- Keeps the seed pile out of a potato planter's drop shaft. Cups on an endless chain rise through the pile on one side and carry tubers down on the other.
- Datum: lower sprocket's axis, with z up and x toward the rising run. The part stands at x = 30 to 32.
- The two steel walls beside it are 72 mm apart inside.
- The lower sprocket is 88.2 mm over its teeth and 3 mm thick, midway between the walls, on a hub 60 mm across.
- The rising chain's inner edge is at x = 36.5.
- An upper sprocket of the same size sits at z = 431.8.
- Seed is 37 mm and up, heaped to about z = 375. None may slip past beside the chain at the bottom.
- Damp soil and light seed pressure; 1,000 a year.

This is a flat strip, laser-cut from 2 mm S235, welded to both walls and painted with them. It is 72 mm wide to fill the space between the walls.

Its foot goes as low as the hub allows. At z = 9 the near face is 31.3 mm from the sprocket's axis, 1.3 mm clear of the hub. The teeth would cut into a plain strip there, so the foot has a notch 14 mm wide and 30 mm deep. That leaves 5.5 mm on each side of the sprocket and 6.7 mm above the teeth. The two 29 mm tongues beside the notch close the way past the chain to any graded tuber.

At 368 mm long, the strip reaches z = 377, level with the heaped seed, and ends nearly 11 mm below the upper sprocket.

The part in OpenSCAD (millimetres):

```openscad
// Divider, lying flat: x runs down to the foot and z toward the rising run.
//
// The origin is at x = 30, z = 193 on the brief's datum.

$fn = 96;

SHEET = 2;
WALL_Y = 38;
DIVIDER_L = 368;
DIVIDER_NOTCH = [30, 14];

module plate(width, height, radius) {
    offset(r = radius)
        square([width - 2 * radius, height - 2 * radius], center = true);
}

module blank() {
    plate(DIVIDER_L, 2 * (WALL_Y - SHEET), 1);
}

module notch() {
    translate([DIVIDER_L / 2, 0])
        plate(2 * DIVIDER_NOTCH[0], DIVIDER_NOTCH[1], SHEET);
}

linear_extrude(height = SHEET)
    difference() {
        blank();
        notch();
    }
```
